Operators set an air regulator with this knob, 60,000 a year, in oily halls at 5 to 50 °C: lifted 4 mm it turns an adjusting screw against up to 1.5 Nm, pressed down it locks, and it must stay in either position. Heights count from the top of the fixed bonnet inside it. The screw's 8 mm square rises to 14 mm, where a 12 mm washer ends the lift, and a cover strip 16.8 mm wide, its underside at 10 mm and with V notches 0.7 mm deep 3 mm higher, lies across the top; the bonnet is 39 mm across with 24 teeth out to 42.6 mm over its uppermost 5 mm, carries an O-ring of 44 mm outside diameter 45 mm down, and widens to a 44 mm neck 51 mm down.

One part has to lock, free and turn the screw, so the knob slides on the square and carries its own teeth and detent. Acetal slides on steel without sticking and is springy enough for the detent pads to strip off the mould's core.

Lifted 4 mm, the 10 mm hub still sits fully on the square. Twelve pointed ribs enter the bonnet's teeth by 3.5 mm, so the lift frees them with 0.5 mm to spare, and their points find the gaps on the way down.

The skirt reaches 56 mm down to bring six pads to the O-ring. Their peaks stand 2 mm below the ring, or 2 mm above it when the knob is lifted, and squeeze it by 0.3 mm in passing.

At about 51 mm diameter, 1.5 Nm takes 1.5 / 0.0255 = 59 N at the rim, and five shallow flutes give grip. A 17 mm channel with 0.6 mm V ribs takes the strip.

CAD program (CadQuery, mm):

```python
"""Knob, pressed down; z = 0 is its lower rim, 56 mm below the bonnet's top.

KNOB_Z, STRIP_Z, BONNET_TOP and DETENT_Z count from a level 160 mm below the bonnet's top.
"""

import math

import cadquery as cq

DRAFT = 0.6
PLAY = 0.2
WIDTH = 62
KNOB_Z, KNOB_R, KNOB_H, KNOB_DOME, KNOB_WALL, LIFT = 104, 24.9, 78.5, 3, 2.3, 4
FLUTES, FLUTE_W, FLUTE_H, FLUTE_DEPTH, ARROW_R, ARROW_ARC = 5, 7, 61.5, 1, 21, 60
STRIP_W = 17
STRIP_Z = 170
VEE_Z = 3
VEE = 0.8
BONNET_TOP = 160
BARREL_R = 19.5
TEETH = 24
TOOTH_W = 1.6
LOCK_H = 3.5
DETENT_Z = 115
DETENT_PAD = 0.9
SQUARE = 8


def lean(length, angle=DRAFT):
    return length * math.tan(math.radians(angle))


def polar(radius, angle):
    return radius * math.cos(math.radians(angle)), radius * math.sin(math.radians(angle))


def turned(*points, arc=360):
    """An outline of (radius, height) revolved about z."""
    return cq.Workplane("XZ").polyline(points).close().revolve(arc, (0, 0, 0), (0, 1, 0))


def tapered(z, width, height, depth, draft=DRAFT):
    """A drafted rectangular pad that stands at a height z."""
    return cq.Workplane("XY", origin=(0, 0, z)).rect(width, height).extrude(depth, taper=draft)


def tooth(inner, outer, length):
    """A locking tooth that hangs from its point at z = 0; the point finds the gap between two others."""
    root = TOOTH_W / 2 + lean(length)
    return (
        cq.Workplane("YZ")
        .polyline([(0, 0), (-TOOTH_W / 2, -1), (-root, -length), (root, -length), (TOOTH_W / 2, -1)])
        .close()
        .extrude(outer)
        .intersect(turned((inner - lean(length), -length), (outer, -length), (outer - lean(length), 0), (inner, 0)))
    )


def knob_form(inset=0, flare=DRAFT):
    """The knob's barrel and dome, less an inset."""
    rim, height = KNOB_R - inset + lean(KNOB_H, flare), KNOB_H - inset
    top = height + KNOB_DOME
    half = math.atan2(KNOB_DOME, rim)  # half the angle that the dome's arc spans
    dome_r = rim / math.sin(2 * half)
    return (
        cq.Workplane("XZ")
        .moveTo(0, 0)
        .lineTo(KNOB_R - inset, 0)
        .lineTo(rim, height)
        .threePointArc((dome_r * math.sin(half), top - dome_r * (1 - math.cos(half))), (0, top))
        .close()
        .revolve(360, (0, 0, 0), (0, 1, 0))
    )


def vees(size):
    """The V ribs at both ends of the knob's channel, or the notches in the strip that take them."""
    return (
        cq.Workplane("XZ")
        .workplane(offset=KNOB_R - 3.5)
        .pushPoints([(-(STRIP_W + 1) / 2, VEE_Z), ((STRIP_W + 1) / 2, VEE_Z)])
        .polygon(4, 2 * (size + 0.5))
        .extrude(5)
        .mirror("XZ", union=True)
    )


def knob_channel():
    return tapered(STRIP_Z - KNOB_Z, STRIP_W, 4 * KNOB_R, 20, -0.5)


floor, hub, bore = STRIP_Z - KNOB_Z, BONNET_TOP - KNOB_Z, KNOB_R - KNOB_WALL

pad_z = DETENT_Z - KNOB_Z - LIFT / 2
pad = turned((bore + 0.1, pad_z - 6.5), (bore + 0.1, pad_z + 6.5), (bore - DETENT_PAD, pad_z), arc=12)

room = knob_form(KNOB_WALL, -0.8).cut(
    tapered(floor - KNOB_WALL, STRIP_W + 2 * KNOB_WALL, WIDTH, 20, -DRAFT)
)
# Drive hub, locking ribs and detent pads
room = room.cut(turned((0, hub), (8.3, hub), (8.5, floor), (0, floor)))
rib = (
    tooth(BARREL_R + 0.3, bore + 1, KNOB_H - hub + LOCK_H)
    .rotate((0, 0, 0), (1, 0, 0), 180)
    .translate((0, 0, hub - LOCK_H))
)
for i in range(TEETH // 2):
    room = room.cut(rib.rotate((0, 0, 0), (0, 0, 1), i * 360 / (TEETH // 2)))
for i in range(6):
    room = room.cut(pad.rotate((0, 0, 0), (0, 0, 1), 24 + i * 60))

flutes = (
    cq.Workplane("XY")
    .polarArray(KNOB_R, -90, 360, FLUTES)
    .rect(8, FLUTE_W + 0.5)
    .extrude(FLUTE_H, taper=0.5)
    .cut(knob_form(FLUTE_DEPTH))
)

# raised on the dome: clockwise for more pressure
tip, tail = 185 - ARROW_ARC / 2, 185 + ARROW_ARC / 2
arrow_head = (
    cq.Workplane("XY", origin=(*polar(ARROW_R, tip), KNOB_H))
    .transformed(rotate=(0, 0, tip - 90))
    .polygon(3, 2 * 2.8)
    .extrude(KNOB_DOME)
)
arrow = (
    cq.Workplane("XY", origin=(0, 0, KNOB_H))
    .moveTo(*polar(ARROW_R + 0.5, tip))
    .threePointArc(polar(ARROW_R + 0.5, 185), polar(ARROW_R + 0.5, tail))
    .tangentArcPoint(polar(ARROW_R - 0.5, tail), relative=False)
    .threePointArc(polar(ARROW_R - 0.5, 185), polar(ARROW_R - 0.5, tip))
    .tangentArcPoint(polar(ARROW_R + 0.5, tip), relative=False)
    .close()
    .extrude(KNOB_DOME)
    .union(arrow_head)
    .intersect(knob_form(-0.3))
)

knob = (
    knob_form()
    .edges("%CIRCLE")
    .sort(lambda e: e.Length())[-1]
    .fillet(0.6)
    .union(arrow)
    .cut(room)
    .cut(flutes)
    .cut(knob_channel().cut(vees(VEE - PLAY).translate((0, 0, floor))))
    .cut(tapered(hub, SQUARE + 0.35, SQUARE + 0.35, floor - hub, 0.5))
)

result = knob
```
